The outermost tube of a telescopic camera mast stands still in the robot's body and guides the first moving tube; 60 a year. The datum is the mast's axis at the tube's lower end.

- Foot: a block of 141.4 × 125.6 mm, 12 mm high, fills the lower end, with M4 threads front and rear at x = ±16, z = 6.
- The moving tube is 138 × 122 mm and slides on pads that need 2.5 to 3.5 mm on every side.
- Three sensors, 8 mm in diameter, sit in the +x side at (y, z) = (37, 36), (37, 200) and (−37, 62.5).
- A drip tray hangs on one M3 screw in each x side, at z = 393.
- A wiper ring sits on the upper end at z = 443.5.
- A shelf with an opening of 152 × 134.8 mm surrounds the tube at z = 213.

The mast tilts it with up to 40 N·m.

What matters is four straight inner faces along the whole length, so I extrude the tube in 6063 and saw it to 443.5 mm. A bent and welded box would warp along its seam. A year's need is about 27 m of profile.

The outside is 149 × 133 mm with 6 mm corners and a 2.5 mm wall, which leaves 3 mm to the moving tube, the middle of the pads' range. Each side has a shallow facet, 54 mm wide and 1 mm deep, inside and out.

Strength doesn't set the wall: 40 N·m over a section modulus of about 60,000 mm³ is under 1 MPa. The screws for the drip tray do ask for it, since 2.5 mm gives an M3 thread five turns without a nut inside, where the next tube runs.

After sawing, four 4.5 mm holes for the foot, three 8 mm sensor holes and two M3 threads are drilled.

The part in build123d (millimetres):

```python
"""Fixed tube."""

from functools import cache
from build123d import *

SIDES = (-1, 1)
CLEAR = {2.5: 2.9, 3: 3.4, 4: 4.5, 5: 5.5, 6: 6.6, 8: 9}  # ISO 273 clearance holes
GUTTER_FLOOR = 516
GUTTER_SCREW_DROP = 11
TUBES = [(149, 133), (138, 122), (127, 111), (116, 100), (105, 89)]
TUBE_TOPS = [557, 718, 983, 1139, 1361]
TUBE_WALL, TUBE_R, FACET_W, FACET_DEPTH = 2.5, 6, 54, 1
STAGES = (1, 2, 3, 4)
LEAD = {1: 3, 2: 5, 3: 3, 4: 4}
NUT_FLANGE_T = 5
NUT_TOP = 29
TURNS = 52
OVERRUN = 1
TRAVEL = {k: TURNS * LEAD[k] for k in STAGES}
FOOT_Z = 100
PLATE_T = 12
FOOT_TOP, STAGE_STEP = FOOT_Z + 2 * PLATE_T, NUT_TOP + NUT_FLANGE_T
FLOOR_ZS = [FOOT_Z + PLATE_T] + [FOOT_TOP + NUT_FLANGE_T + (k - 1) * STAGE_STEP + sum((TURNS + OVERRUN) * LEAD[j] for j in STAGES[:k]) for k in STAGES]
PLUG_SCREW_X = 16
WIPER_LIP = 1.5
WIPER_DEPTH = 8
PAD = (9, 24, 2.4)
PAD_PEG = 6
PAD_PEG_Y = 6.5
SPRUNG_PAD = (9, 40, 2.3)
SPRUNG_PEG_Y = 16.5
SENSOR_Y, SENSOR_Z, SENSOR_PAST = 37, 20, 4  # a Hall switch answers 3 mm before the magnet faces it: 1 mm past the stroke, 2 mm before the stop
LOW_MAGNETS, LOW_PITCH = 4, 7.5  # a row, like poles outward, that keeps the "mast low" switch on over the head's last 128 mm
TOP_SCREW_DROP = 5.5


def sink(d, depth):
    """A flat-bottomed hole at the current locations."""
    Cylinder(d / 2, depth, align=(Align.CENTER, Align.CENTER, Align.MAX), mode=Mode.SUBTRACT)


def facing(point, way, x_dir=None):
    """A place whose z points the given way."""
    return Location(Plane(point, x_dir=x_dir, z_dir=way))


def gutter_screws(out):
    """On the fixed tube's two flanks, so far outside its size; z = 0 is the gutter's floor."""
    return [on_side(face, 0, -GUTTER_SCREW_DROP, -out) for face in tube_faces(0)[1::2]]


@cache
def tube_outline(k, inset=0):
    """Each side has a shallow lengthwise facet."""
    w, d = TUBES[k]
    mouth, floor = FACET_W / 2 + FACET_DEPTH + 0.414 * inset, FACET_W / 2 + 0.414 * inset
    with BuildSketch() as outline:
        RectangleRounded(w - 2 * inset, d - 2 * inset, TUBE_R - inset)
        with Locations(*tube_faces(k, inset)):
            Polygon((-mouth, 0), (-floor, -FACET_DEPTH), (floor, -FACET_DEPTH), (mouth, 0), align=None, mode=Mode.SUBTRACT)
    return outline.sketch


def tube_faces(k, inset=0):
    """The middle of each side, with y pointing outward: rear, right, front, left."""
    return [Rot(0, 0, 90 * n) * Pos(0, TUBES[k][1 - n % 2] / 2 - inset) for n in range(4)]


def tube_section(k):
    with BuildSketch() as section:
        add(tube_outline(k))
        add(tube_outline(k, TUBE_WALL), mode=Mode.SUBTRACT)
    return section.sketch


def tube_length(k):
    return TUBE_TOPS[k] - FLOOR_ZS[k] - WIPER_LIP * (k < 4)


def on_side(face, x, z, depth=0):
    return face * facing((x, -depth, z), (0, 1, 0), (1, 0, 0))


def pad_places(k, sprung=False):
    """Close to the corners, where the walls are stiff: a row at the foot, and a row that meets the outer tube's wiper as the upper stop.
    Two sides have plain pads, and the two that face them have sprung ones."""
    if k == 0:
        return []
    half, top = (SPRUNG_PAD if sprung else PAD)[1] / 2, TUBE_TOPS[k - 1] - WIPER_LIP - WIPER_DEPTH - OVERRUN * LEAD[k] - FLOOR_ZS[k]
    return [on_side(face, s * (TUBES[k][n % 2] / 2 - TUBE_R - PAD[0] / 2), z) for n, face in enumerate(tube_faces(k)) if n // 2 == sprung for z in (half, top - half) for s in SIDES]


def plug_screws(k, z=PLATE_T / 2):
    return [on_side(face, s * PLUG_SCREW_X, z, FACET_DEPTH) for face in tube_faces(k)[::2] for s in SIDES]


def sensor_places(k):
    """The magnets in the first moving tube, and the switches that they pass in the fixed one: two limits, and "mast low" for the safety relay."""
    top = FLOOR_ZS[1] + SENSOR_Z
    low = top - TRAVEL[1]
    row = [n * LOW_PITCH for n in range(LOW_MAGNETS)]
    spots = {0: [(SENSOR_Y, low - SENSOR_PAST), (SENSOR_Y, top + SENSOR_PAST), (-SENSOR_Y, low + row[-1])], 1: [(SENSOR_Y, top), *[(-SENSOR_Y, top + z) for z in row]]}.get(k, [])
    return [facing((TUBES[k][0] / 2, y, z - FLOOR_ZS[k]), (1, 0, 0)) for y, z in spots]


def tube_holes(k):
    screws = plug_screws(k) + (plug_screws(k, tube_length(k) - TOP_SCREW_DROP) if k == 4 else [])
    pegs = [at * Pos(0, s * y) for sprung, y in enumerate((PAD_PEG_Y, SPRUNG_PEG_Y)) for at in pad_places(k, sprung) for s in SIDES]
    return [(at, CLEAR[4]) for at in screws] + [(at, PAD_PEG) for at in pegs] + [(at, 6 if k else 8) for at in sensor_places(k)]


def tube_threads(k):
    return [Pos(0, 0, GUTTER_FLOOR - FLOOR_ZS[0]) * at for at in gutter_screws(-FACET_DEPTH) if k == 0]


k = 0

with BuildPart() as tube:
    extrude(tube_section(k), amount=tube_length(k), dir=(0, 0, 1))
    for d in {d for _, d in tube_holes(k)}:
        with Locations(*[at for at, size in tube_holes(k) if size == d]):
            sink(d, TUBE_WALL)
    for at in tube_threads(k):
        with Locations(at):
            sink(3, TUBE_WALL)

result = tube.part
```
